On top of a knife gate valve, a frame has to hold the turning stem nut in line above the housing. Heights are from the pipe axis.

- Housing: flat pads 80 mm wide, 51 mm either side of the stem along the pipe. Each has two M8 threads, 116 mm up and 30 mm off centre.
- Stem nut: a 34.75 mm journal runs in the frame. Its 40 mm collar bears on the frame from below, 348 mm up.
- The blade, 100 mm wide across the pipe, rises to 282 mm. The gland below, 66 mm along the pipe, must stay in reach of a spanner.
- A power drive may be added later on four M8 bolts, 48 mm across by 62 mm along the pipe.
- Push from the collar: 3.2 kN in use, 6 to 9 kN when forced.
- Hosed daily; 1,500 a year.

One strip bent to a U joins both pads and carries the nut without a weld. It is 80 × 6 mm flat bar of 304, bent twice at an inside radius of 6 mm. The legs stand 102 mm apart, and both sides stay open for blade and spanner.

The holes are drilled in a jig after bending, so that the nut's bore lines up with the pads whatever the bends do. The bore is 35 mm, for 0.25 mm of play on the journal. Bolt and drive holes are 9 mm.

The pull itself puts little in the legs: 3.2 kN over two sections of 480 mm² is 3 MPa. Bending of the bridge is what counts, since the bore leaves 45 mm of its width. I estimate 150 to 175 MPa there in use, and 280 to 490 MPa when forced. That is why the bar is cold drawn, with a proof stress of 400 MPa. The top of that range is above it, so the yoke must be tested.

The part in FreeCAD (millimetres):

```python
"""Yoke. x runs up the stem from the pipe axis, z along the pipe."""

import FreeCAD as App
import Part
from FreeCAD import Vector

PAD_W, PAD_Z = 80, 51
BOLT_X = 116
BOLT_Y = 30
YOKE_T, YOKE_BEND, BRIDGE_X = 6, 6, 348
YOKE_END_X = 107.5  # square ends: too deep a U for the brake, so it is bent from flat bar
YOKE_HOLE, BRIDGE_BORE = 9, 35
ACTUATOR_Y, ACTUATOR_Z = 24, 31
LEG_Z = PAD_Z + YOKE_T


def rounded_block(end_x, half_z, radius):
    block = Part.makeBox(
        end_x - YOKE_END_X, PAD_W, 2 * half_z, Vector(YOKE_END_X, -PAD_W / 2, -half_z)
    )
    bends = [
        e for e in block.Edges if e.BoundBox.XMin > end_x - 1 and e.BoundBox.YLength > 1
    ]
    return block.makeFillet(radius, bends)


inside = rounded_block(BRIDGE_X, PAD_Z, YOKE_BEND)
yoke = rounded_block(BRIDGE_X + YOKE_T, LEG_Z, YOKE_BEND + YOKE_T).cut(inside)

holes = [
    Part.makeCylinder(YOKE_HOLE / 2, 2 * LEG_Z, Vector(BOLT_X, y, -LEG_Z))
    for y in (BOLT_Y, -BOLT_Y)
]
holes.append(
    Part.makeCylinder(BRIDGE_BORE / 2, YOKE_T, Vector(BRIDGE_X, 0, 0), Vector(1, 0, 0))
)
for y in (-ACTUATOR_Y, ACTUATOR_Y):
    for z in (-ACTUATOR_Z, ACTUATOR_Z):
        holes.append(
            Part.makeCylinder(YOKE_HOLE / 2, YOKE_T, Vector(BRIDGE_X, y, z), Vector(1, 0, 0))
        )

for hole in holes:
    yoke = yoke.cut(hole)

result = yoke
Part.show(result)
```
